We need the plate that takes 260 W from a server processor's lid into four heat pipes. Datum: centre of its underside, x across, y along the pipes, z up.

- Below: the processor package, 56.5 (x) by 77.5 mm (y), pressed on with 1,500 N.
- Pipes: 6 mm diameter, soldered in, axes at z = 5 and x = ±3.25 and ±9.75. They are straight for 16 mm either side of centre, then bend upward on a radius of 15 mm. As they rise they lean outward in x, the inner two 14° from the vertical and the outer two 38°.
- Above: an aluminium cover, 71 mm long, soldered on. It rests on the plate at z = 4.5, and its rebate, 55.6 mm wide, straddles the plate.
- M3 screws come down at x = ±27.3, y = ±11.5, with their tips as low as z = 3. They mustn't touch the plate.

Soldering will bow the assembly, yet the underside must end up flat. It runs in 35 °C server air for years. Quantity: 20,000 a year.

Heat has to spread sideways to four pipes that cover only part of the lid, so the plate is copper. At 55 × 71 mm it fills the cover's rebate with 0.3 mm of play a side and ends flush with the cover.

The pipes sit almost half deep. Grooves of 6.1 mm diameter leave 0.05 mm all round for solder and 1.95 mm of copper underneath. They run the full length, so the mill cuts each in one straight pass.

Grooves alone would keep the outer pipes from seating. Where these bend up and lean out, they would cut as much as 0.32 mm into the outer top edges of their grooves, some 18 to 25 mm either side of centre. So those two edges are milled back in a step 1 mm wide and 1.5 mm deep, from y = ±16 to the plate's ends, which keeps the 0.05 mm for solder there too.

The screws would hit the plate's edges. Four round notches, 5 mm in diameter and centred at x = ±28, clear them by 0.3 mm.

The plate is blanked from strip, with extra stock on the contact face. That face is cut flat after soldering, which removes the bow, and the copper is then nickel plated against tarnish.

The model, in OpenSCAD:

```openscad
// Base.

$fn = 96;

BASE_W = 55;
BASE_L = 71;
BASE_T = 4.5;
BASE_R = 1.2;
NOTCH_D = 5;  // room for the tips of the M3 screws
NOTCH_X = 28;
SCREW_Y = 11.5;
PIPE_Z = 5;
GROOVE_D = 6.1;
GROOVE_PITCH = 6.5;
GROOVE_X = [for (i = [0:3]) GROOVE_PITCH * (i - 1.5)];
// room for the outer pipes, which lean out as they bend up; width from the groove's middle
STEP_W = 4;
STEP_DEPTH = 1.5;
STEP_Y = 16;

eps = 0.01;

module notches() {
    for (x = [-NOTCH_X, NOTCH_X], y = [-SCREW_Y, SCREW_Y])
        translate([x, y, -eps])
            cylinder(d = NOTCH_D, h = BASE_T + 2 * eps);
}

module grooves() {
    for (x = GROOVE_X)
        translate([x, 0, PIPE_Z])
            rotate([90, 0, 0])
                cylinder(d = GROOVE_D, h = 2 * BASE_L, center = true);
}

module steps() {
    for (mx = [0, 1], my = [0, 1])
        mirror([mx, 0, 0])
            mirror([0, my, 0])
                translate([GROOVE_X[3], STEP_Y, BASE_T - STEP_DEPTH])
                    cube([STEP_W, BASE_L, STEP_DEPTH + eps]);  // runs out past the plate's end
}

module base() {
    difference() {
        linear_extrude(BASE_T)
            offset(r = BASE_R)
                offset(delta = -BASE_R)
                    square([BASE_W, BASE_L], center = true);
        notches();
        grooves();
        steps();
    }
}

base();
```
